One piece must serve as any of a quadcopter's four arms and weigh under 110 g. From the frame's centre, the rotor axis is at (219.7, 185.5) mm; the motor has four M4 screws on a 30 mm circle round a 12 mm opening. Flat plates, ending 221 mm from the rotor, grip the root from above and below, with M3 screws at (36.8, 47.7), (15.7, 42.4) and, shared with the arm opposite, (0, 37.3). Neighbouring arms start at x = 0 and y = 0. A 5.7 mm screw head at (15.25, 15.25) needs room. Ties to the other arms take M3 screws at (95.3, 75.5), (101.7, 80.3), (79.7, 96.3) and (86.0, 101.1). The motor lifts with 54 N, and its seat may rise 6 mm. A speed controller of 28 x 35 mm may sit on the arm. We need 8,000 a year.

Stiffness decides this piece. In 8 mm carbon-epoxy sheet, woven 0/90 and cut with fibres running along the arm, with an 18 mm shank, the seat rises 54 × 221³ / (3 × 55,000 × 768) = 4.6 mm from the plates' edge; give in the root is extra. The 55,000 MPa holds only along the fibres, so no arm may be nested askew on the sheet: at 45° it would rise well past 6 mm. Stress near the root is 54 × 214 / 192 = 60 MPa. The arm weighs 91 g.

It is flat on both faces, so turning it over makes the opposite hand. The root ends in faces on x = 0 and y = 0 that butt on the neighbours, with a cut-out between them for the screw head. Half of the shared screw's hole lies in each toe. Drilling, roughing and finishing in one set-up keep those faces true to the holes.

Lugs 33.5 mm wide hold the tie screws outside the shank, so their holes don't weaken it. A stretch 32 mm wide and 40 mm long seats the controller. The motor pad is 38 mm wide. Inside corners of 2.5 mm or more suit a 4 mm cutter, and edges are broken to spare the wires.

The part in OpenSCAD (millimetres):

```openscad
// Arm. One arm serves all four corners: two of them lie turned over.
//
// The origin is on the rotor axis, in the lower face; x runs outward along the arm, 37 degrees from the frame's x.

$fn = 96;
eps = 0.01;

ARM_T = 8;
M3_HOLE = 3.2;
M4_HOLE = 4.2;
M3_CLOSE = 3.1;  // for the ten screws that pin the arm roots
WHEELBASE = 575;
MOTOR_Y = 185.5;
MOTOR_X = sqrt(pow(WHEELBASE / 2, 2) - pow(MOTOR_Y, 2));
ARM_ANGLE = 37;  // from the cross axis
// 4 x M4 on 30, the base of a 42-class outrunner
MOTOR_PCD = 30;
MOTOR_BORE = 12;
SPEAR_W = 38;
SPEAR_ANGLE = 33;
TIP_R = 7.5;
SPEAR_BACK = -9.5;
SPEAR_BACK_R = 36;
SPEAR_FRONT = 8.5;
SPEAR_FRONT_R = 28;
NECK_W = 28;
NECK_END = -19;
SEAT_W = 32;  // wide enough to seat a single speed controller
SEAT_START = -87.5;
SEAT_END = -47.5;
SHANK_W = 18;
ARM_R = 2.5;
FLARE_R = 15;
LUG_AT = -161.5;
LUG_W = 33.5;
LUG_BASE = 17.5;
LUG_TOP = 14;
LUG_R = 2;
LUG_PITCH = 8;
LUG_ROWS = 26;
ROOT_BOLT_AT = -229;
// each root butts on both neighbours without a gap: its toe at x = 0, its heel at y = 0
ROOT_HEEL_X = 28;
BUTT_R = 0.5;
// the four roots close round a well for four screw heads and cable ties
WELL_X = 20;
WELL_Y = 22;
WELL_R = 4;
KEY_BOLT_Y = 37.3;
INNER_POST = [15.7, 42.4];
LOBE_AT = -221;
// the gripping plates' flank towards y = 0: its corner across the arm, its slope in plan
LOBE_SIDE = -10;
LOBE_SIDE_ANGLE = 45;
// the gripping plates' flank towards x = 0
LOBE_END = 8;
LOBE_END_ANGLE = 25;

// A place on the rear right arm, in the frame's plan.
function on_arm(along, across = 0) =
    let (c = cos(ARM_ANGLE), s = sin(ARM_ANGLE))
    [MOTOR_X + along * c - across * s, MOTOR_Y + along * s + across * c];

// A place of the frame's plan, along and across the rear right arm.
function in_arm(p) =
    let (c = cos(ARM_ANGLE), s = sin(ARM_ANGLE), dx = p[0] - MOTOR_X, dy = p[1] - MOTOR_Y)
    [dx * c + dy * s, dy * c - dx * s];

// Where the line through a point at an angle reaches x, or y.
function line_at(point, angle, x = undef, y = undef) =
    let (slope = tan(angle))
    y == undef
        ? [x, point[1] + (x - point[0]) * slope]
        : [point[0] + (y - point[1]) / slope, y];

function other_end(corners) =
    [for (i = [len(corners) - 1 : -1 : 0]) [corners[i][0], -corners[i][1], corners[i][2]]];

function xy(corner) = [corner[0], corner[1]];
function unit(v) = v / norm(v);

// The arc of radius r that rounds corner p between its neighbours a and b.
function corner_arc(a, p, b, r) =
    let (
        u = unit(a - p),
        v = unit(b - p),
        angle = acos(u * v),
        centre = p + unit(u + v) * r / sin(angle / 2),
        from = p + u * r / tan(angle / 2) - centre,
        start = atan2(from[1], from[0]),
        turn = sign(cross(-u, v)) * (180 - angle),
        steps = max(1, ceil(abs(turn) * $fn / 360))
    )
    [for (i = [0 : steps]) centre + r * [cos(start + turn * i / steps), sin(start + turn * i / steps)]];

// A face with straight edges between rounded corners, each [x, y, radius].
module outline(corners) {
    n = len(corners);
    polygon([
        for (i = [0 : n - 1])
            each corner_arc(
                xy(corners[(i + n - 1) % n]), xy(corners[i]), xy(corners[(i + 1) % n]), corners[i][2]
            )
    ]);
}

module hole(d) {
    translate([0, 0, -eps]) cylinder(d = d, h = ARM_T + 2 * eps);
}

SIDE_CORNER = on_arm(LOBE_AT, LOBE_SIDE);
END_CORNER = on_arm(LOBE_AT, LOBE_END);

edge = [
    [LUG_AT - LUG_BASE / 2, SHANK_W / 2, ARM_R],
    [LUG_AT - LUG_TOP / 2, LUG_W / 2, LUG_R],
    [LUG_AT + LUG_TOP / 2, LUG_W / 2, LUG_R],
    [LUG_AT + LUG_BASE / 2, SHANK_W / 2, ARM_R],
    [SEAT_START, SHANK_W / 2, ARM_R],
    [SEAT_START, SEAT_W / 2, ARM_R],
    [SEAT_END, SEAT_W / 2, ARM_R],
    [SEAT_END + (SEAT_W - NECK_W) / 2, NECK_W / 2, ARM_R],
    [NECK_END, NECK_W / 2, ARM_R],
    [SPEAR_BACK, SPEAR_W / 2, SPEAR_BACK_R],
    [SPEAR_FRONT, SPEAR_W / 2, SPEAR_FRONT_R],
];
tip = [concat(line_at([SPEAR_FRONT, SPEAR_W / 2], -SPEAR_ANGLE, y = 0), [TIP_R])];
root = [
    concat(line_at([LOBE_AT, LOBE_SIDE], LOBE_SIDE_ANGLE - ARM_ANGLE, y = -SHANK_W / 2), [FLARE_R]),
    concat(in_arm(line_at(SIDE_CORNER, LOBE_SIDE_ANGLE, x = ROOT_HEEL_X)), [ARM_R]),
    concat(in_arm([ROOT_HEEL_X, 0]), [BUTT_R]),
    concat(in_arm([WELL_X, 0]), [BUTT_R]),
    concat(in_arm([WELL_X, WELL_Y]), [WELL_R]),
    concat(in_arm([0, WELL_Y]), [BUTT_R]),
    concat(in_arm(line_at(END_CORNER, LOBE_END_ANGLE, x = 0)), [BUTT_R]),
    concat(line_at([LOBE_AT, LOBE_END], LOBE_END_ANGLE - ARM_ANGLE, y = SHANK_W / 2), [FLARE_R]),
];

module arm() {
    difference() {
        linear_extrude(height = ARM_T) outline(concat(edge, tip, other_end(edge), root));
        hole(MOTOR_BORE);
        for (a = [45 : 90 : 315])
            rotate([0, 0, a]) translate([MOTOR_PCD / 2, 0, 0]) hole(M4_HOLE);
        for (x = [-1, 1], y = [-1, 1])
            translate([LUG_AT + x * LUG_PITCH / 2, y * LUG_ROWS / 2, 0]) hole(M3_HOLE);
        for (p = [[ROOT_BOLT_AT, 0], in_arm(INNER_POST)])
            translate(p) hole(M3_CLOSE);
        // half of the key bolt's hole lies in each root
        translate(in_arm([0, KEY_BOLT_Y])) hole(M3_CLOSE);
    }
}

arm();
```
